One tooth of a twelve-tooth motor stator is a stack of 48 equally thick sheets, 16.8 mm long. This sheet is used near both ends, where insulators reach into the slots. 10.8 million a year. Sizes in mm from the motor's axis, with the tooth along +y.

- Ring of teeth: bore 35, outside 55.08. Neighbours stand 30 degrees away, must locate each other, and are welded along the outside of their seams further in.
- Middle sheets of the stack: tooth 5 wide, shoe 7 wide, slot from y 18.3 to 24.4.
- Insulator skirts: 0.8 thick. They must lie flush with the middle sheets' slot walls, along the tooth and the slot's floor, and start at y 17.95. Along the floor they end at x 6.5 on either side.
- Sheets lock by pegs 1.02 across and 0.2 high, at y 19.2 and 24.8.
- A 2.5 pin in the housing reaches in to y 26.5 and must pass behind the tooth.

The skirts must vanish behind the slot's walls, so this sheet gives up 0.85 mm along the tooth and the slot's floor: 0.8 for the skirt and 0.05 of play. That leaves a tooth 3.3 mm wide and a slot floor at 25.25 mm. Under the shoe the step is 0.4 mm. The narrow tooth carries less flux, which is tolerable in a few sheets at each end.

It is stamped from 0.35 mm M270-35A, since 48 sheets make 16.8 mm. At ten million a year the sheets must leave the die already stacked. Each has two 1.0 mm pits below and two 1.02 mm pegs above.

A round rib on one yoke edge and a groove in the other, 0.02 mm larger in radius, locate the neighbours. With the slot's floor this deep, the groove breaks through it at the seam, over 0.19 mm, but still wraps the rib over some 155 of 180 degrees and so holds it both ways. The rib stands 0.08 mm into the slot, more than the skirt's play, and clears the skirt only because that ends at x 6.5, which leaves some 0.1 mm between its corner and the rib. The seam's outer end is relieved by 0.15 mm, in line with the welded sheets. A groove in the back, 2.7 mm wide with its floor at 26.3 mm, passes the housing's pin.

CAD program (FreeCAD, mm):

```python
"""Stator end lamination."""

import FreeCAD as App
import Part
from FreeCAD import Vector
from math import cos, radians, sin, tan

SIDE = 60
BORE_D = 55
SLOTS = 12
SHEET_T = 0.35
SHRINK_GRIP = 0.08  # the frame goes on at 150 C; half of the grip is left at 100 C, and holds over 20 N m
STATOR_D = BORE_D + SHRINK_GRIP
STATOR_BORE = 35
TOOTH_W, SHOE_W, SHOE_EDGE, SLOT_IN, SLOT_OUT = 5, 7, 17.7, 18.3, 24.4
RIB_AT, RIB_R, BACK_GROOVE_W, BACK_GROOVE_FLOOR, WELD_RELIEF = 26.5, 0.45, 2.7, 26.3, 0.15
INTERLOCK_D, INTERLOCK_H, TOOTH_INTERLOCKS = 1, 0.2, [(0, 19.2), (0, 24.8)]  # half-shears that lock each sheet into the next
INTERLOCK_GRIP = 0.02  # their die is this much larger than their punch, and so the peg than the pit
END_STEP = 0.85
SHOE_STEP = 0.4


def polar(radius, angle):
    return radius * cos(radians(angle)), radius * sin(radians(angle))


HALF_SLOT = 180 / SLOTS


def slot_side(y, gap=0):
    """The point at height y that lies gap short of the slot's middle."""
    return y * tan(radians(HALF_SLOT)) - gap / cos(radians(HALF_SLOT)), y


def tooth_sheet(step=0, shoe_step=0):
    """Rib and groove locate the neighbours; the seam between them is relieved for its weld."""
    neck = TOOTH_W / 2 - step
    flank = [(SHOE_W / 2, 16), (SHOE_W / 2, SHOE_EDGE), (neck, SLOT_IN - shoe_step), (neck, SLOT_OUT + step), slot_side(SLOT_OUT + step), slot_side(SIDE / 2)]
    points = [Vector(x, y, 0) for x, y in flank + [(-x, y) for x, y in reversed(flank)]]
    tooth = Part.Face(Part.makePolygon(points + points[:1])).extrude(Vector(0, 0, SHEET_T))
    tooth = tooth.common(Part.makeCylinder(STATOR_D / 2, SHEET_T))
    tooth = tooth.cut(Part.makeCylinder(STATOR_BORE / 2, SHEET_T))
    tooth = tooth.fuse(Part.makeCylinder(RIB_R - 0.02, SHEET_T, Vector(*polar(RIB_AT, 90 + HALF_SLOT), 0)))
    tooth = tooth.cut(Part.makeCylinder(RIB_R, SHEET_T, Vector(*polar(RIB_AT, 90 - HALF_SLOT), 0)))
    for side in (-1, 1):
        x, y = polar(STATOR_D / 2 - WELD_RELIEF + 1, 90 + side * HALF_SLOT)
        tooth = tooth.cut(Part.makeCylinder(1, SHEET_T, Vector(x, y, 0)))
    groove = Part.makeBox(BACK_GROOVE_W, 3, SHEET_T, Vector(-BACK_GROOVE_W / 2, BACK_GROOVE_FLOOR, 0))
    groove = groove.makeFillet(0.2, [e for e in groove.Edges if e.BoundBox.ZLength > SHEET_T / 2])
    return tooth.cut(groove).removeSplitter()


sheet = tooth_sheet(END_STEP, SHOE_STEP)
for x, y in TOOTH_INTERLOCKS:
    sheet = sheet.cut(Part.makeCylinder(INTERLOCK_D / 2, INTERLOCK_H, Vector(x, y, 0)))
    sheet = sheet.fuse(Part.makeCylinder((INTERLOCK_D + INTERLOCK_GRIP) / 2, INTERLOCK_H, Vector(x, y, SHEET_T)))

result = sheet.removeSplitter()
Part.show(result)
```
